**Job:** join the tilting shaft of an ankle therapy machine to the two rails that carry the patient's leg.

**Datum:** the shaft's axis, along y; x runs along the leg, z up.
- The shaft has a flat at z = 9.5, 28 mm wide in x and 40 long in y, with four M5 threads at x = ±9, y = ±11. Beyond it the shaft is 22 mm thick, and cut down to the same height only as far as y = ±27. From y = -38 and y = 62 out to the arms the hinge is 34 mm thick.
- Two rail saddles, 24 mm long in x and 26 wide, stand at y = ±110 with their undersides at z = 108. Each takes two M5 screws from below, at x = ±6.5. The screws must line the saddles up.
- The leg lies between the rails: keep 110 mm of width free above z = 65.
- Arms with round ends of 17 mm radius about the axis stand at y = ±71.6 to ±76.6; pass over them.

**Load:** up to 43 N m about y at one saddle, and half of the leg's 150 N downward on each. The foot also pushes the rails forward, so that the shaft takes up to 80 N m about its axis, 58 of it from that saddle's side.

**Surroundings:** indoors, wiped with disinfectant. 200 a year.

The leg needs room between the rails and the shaft offers only a short seat, so the bracket is a V: a flat foot, two arms rising at 52°, and a flat shoulder under each saddle. It clears the leg and the hinge arms. Bent at 6.5 mm inside radius about corners at y = ±26, it would cut 0.1 mm into the shaft's edges at y = ±27, and the foot wouldn't lie flat. So the lower bends have 8 mm and their corners at y = ±25, and pass 0.6 mm above those edges.

It is one strip of S355, 30 x 6 mm, laser-cut and bent four times at 8 mm inside radius. A welded frame would need a jig and would distort.

The saddle's 43 N m acts mainly as torsion at the upper bend. Without any help from the saddle that is 43,000 / (0.29 x 30 x 6²) = 137 MPa, well under the 205 or so at which S355 yields in shear. At the lower bend, which the saddle can't help, the forward push on the rail raises the torsion to 58 N m. In a 5 mm strip that would be 58,000 / (0.3 x 30 x 5²) = 258 MPa, and it would yield there, so the strip is 6 mm thick. Then the torsion is 58,000 / (0.29 x 30 x 6²) = 185 MPa, and the leg's weight adds 75 x 90.4 / (30 x 6² / 6) = 38 MPa in bending. Together that is √(38² + 3 x 185²) = 323 MPa of the 355 at which S355 yields, and the machine's own weight comes on top, so a load test must confirm it, with both loads on.

The holes are drilled after bending, so bend errors don't shift them. Those under the saddles are 5.1 mm, close on the M5 screws, to line the saddles up; those in the foot are 5.5. Nickel plating resists the disinfectant.

CAD program (FreeCAD, mm):

```python
"""Vee bracket."""

import math
import FreeCAD as App
import Part
from FreeCAD import Vector

CLEAR = {2: 2.4, 3: 3.4, 4: 4.5, 5: 5.5, 6: 6.6, 8: 9}  # clearance holes
BAR_T, BAR_BEND = 6, 8  # the strip's thickness and its inside bend radius
PIVOT_FLAT = 9.5
RAIL_Y = 110
RAIL_Z = 128
RAIL_D = 18
VEE_W = 30
VEE_FOOT = 25  # the lower bends' corners, far enough in to clear the shaft's edges at y = 27
VEE_SHOULDER = 96
VEE_SCREW_PITCH = (18, 22)
SADDLE_Z = (-20, 15)
SADDLE_PITCH = 13


def bend(shape, corners, radius):
    """Rounds the edges across the strip at the given corners, on both sides of the vee."""
    edges = []
    for e in shape.Edges:
        c = e.CenterOfMass
        if any((Vector(c.x, abs(c.y), c.z) - p).Length < 0.01 for p in corners):
            edges.append(e)
    return shape.makeFillet(radius, edges)


def drill(shape, d, places, way, depth):
    """Holes from each place along way."""
    return shape.cut([Part.makeCylinder(d / 2, depth, Vector(*p), way) for p in places])


Z = Vector(0, 0, 1)


def grid(pitch):
    return [(i * pitch[0] / 2, j * pitch[1] / 2) for i in (-1, 1) for j in (-1, 1)]


VEE_SCREWS = [(x, PIVOT_FLAT, z) for x, z in grid(VEE_SCREW_PITCH)]
VEE_TOP = RAIL_Z + SADDLE_Z[0]
SADDLE_SCREWS = [(i * SADDLE_PITCH / 2, 0) for i in (-1, 1)]
VEE_TOP_HOLES, VEE_TOP_HOLE = [(x, j * RAIL_Y, VEE_TOP) for j in (-1, 1) for x, _ in SADDLE_SCREWS], 5.1  # close, to line the saddles up
VEE_FOOT_HOLES = [(x, z, y) for x, y, z in VEE_SCREWS]

low, high = PIVOT_FLAT + BAR_T / 2, VEE_TOP - BAR_T / 2
end = RAIL_Y + RAIL_D / 2

# the strip's sharp corners, half its thickness either side of the centre line
slope = math.atan2(high - low, VEE_SHOULDER - VEE_FOOT)
miter = BAR_T / 2 * math.tan(slope / 2)
inside = [Vector(0, VEE_FOOT - miter, PIVOT_FLAT + BAR_T), Vector(0, VEE_SHOULDER + miter, VEE_TOP - BAR_T)]
outside = [Vector(0, VEE_FOOT + miter, PIVOT_FLAT), Vector(0, VEE_SHOULDER - miter, VEE_TOP)]

half = [inside[0], outside[1], Vector(0, end, VEE_TOP), Vector(0, end, VEE_TOP - BAR_T), inside[1], outside[0]]
section = half + [Vector(0, -p.y, p.z) for p in reversed(half)]
face = Part.Face(Part.makePolygon(section + section[:1]))
face.translate(Vector(-VEE_W / 2, 0, 0))
vee = face.extrude(Vector(VEE_W, 0, 0))

vee = bend(vee, inside, BAR_BEND)
vee = bend(vee, outside, BAR_BEND + BAR_T)
vee = drill(vee, CLEAR[5], VEE_FOOT_HOLES, Z, BAR_T)
vee = drill(vee, VEE_TOP_HOLE, VEE_TOP_HOLES, -Z, BAR_T)

result = vee
Part.show(result)
```
